A drone stands on two skids, each joined to the body by two of these. Lengths count up the leg from the skid's axis; the leg leans 21° from vertical.

- Both end sockets and two fittings between them are made for a 20 mm round bar or tube.
- The lower socket's stop is at 11.5 mm, the upper one's at 434.4 mm. The upper socket's mouth is at 392.4 mm.
- M3 cross bolts pass at 29 and 182 mm in the plane of the lean, and at 218.4 and 408.4 mm at right angles to it.
- Worst landing: 500 N straight up at the skid, with the upper socket holding the leg rigidly.
- Wet grass and knocks; low mass matters.
- 12,000 a year, plus spares.

Bending at the upper socket's mouth governs. The skid is 392.4 × sin 21° = 141 mm to the side of it, so 500 N gives 70 N m. A 20 mm aluminium tube with a 1.5 mm wall has a section modulus of 375 mm³, which makes 187 MPa. 6061-T6 yields at about 240 MPa. With a 1 mm wall the stress would be 260 MPa and the leg would stay bent.

The leg is a straight length of tube, sawn to 422.9 mm to fill the distance between the stops. Four 3.2 mm cross holes are drilled for the M3 bolts. The one at 182 mm cuts the most stressed sides of the tube, but there the moment is only 33 N m, or 111 MPa on what remains. Anodising protects it from wet grass.

The part in build123d (millimetres):

```python
"""Leg. z counts from its lower end, which sits 11.5 mm up the leg from the skid's axis; x lies in the plane of the lean."""

import math
from build123d import *

ARM_Z = 480
FLOOR_Z = -52
LEG_D = 20
LEG_WALL = 1.5
LEG_LEAN = 21
CUSHION_D = 30
SKID_Z = CUSHION_D / 2
TEE_STOP = 11.5
TEE_BOLT = 29
BRACE_AT = 182
GEAR_HOLE = 3.2
SEAT_STOP = 8
SEAT_BOLT = 34
TRAY_Z = 232
BRACKET_BOLT = 14
LEG_TOP = (ARM_Z + FLOOR_Z - SKID_Z) / math.cos(math.radians(LEG_LEAN))
BRACKET_AT = (TRAY_Z - SKID_Z) / math.cos(math.radians(LEG_LEAN))
UP = (Align.CENTER, Align.CENTER, Align.MIN)
CUT = Mode.SUBTRACT


def discs(d, plane=Plane.XY, at=((0, 0),)):
    with BuildSketch(plane) as s:
        with Locations(*at):
            Circle(d / 2)
    return s.sketch


LEG_L = LEG_TOP - SEAT_STOP - TEE_STOP
LEG_HOLES_X = [TEE_BOLT - TEE_STOP, BRACE_AT - TEE_STOP]
LEG_HOLES_Y = [BRACKET_AT - BRACKET_BOLT - TEE_STOP, LEG_TOP - SEAT_BOLT - TEE_STOP]
length = LEG_L
along_x = LEG_HOLES_X
along_y = LEG_HOLES_Y

with BuildPart() as p:
    Cylinder(LEG_D / 2, length, align=UP)
    Cylinder(LEG_D / 2 - LEG_WALL, length, align=UP, mode=CUT)
    for plane, heights in ((Plane.YZ, along_x), (Plane.XZ, along_y)):
        if heights:
            extrude(discs(GEAR_HOLE, plane, [(0, z) for z in heights]), LEG_D, both=True, mode=CUT)

result = p.part
```
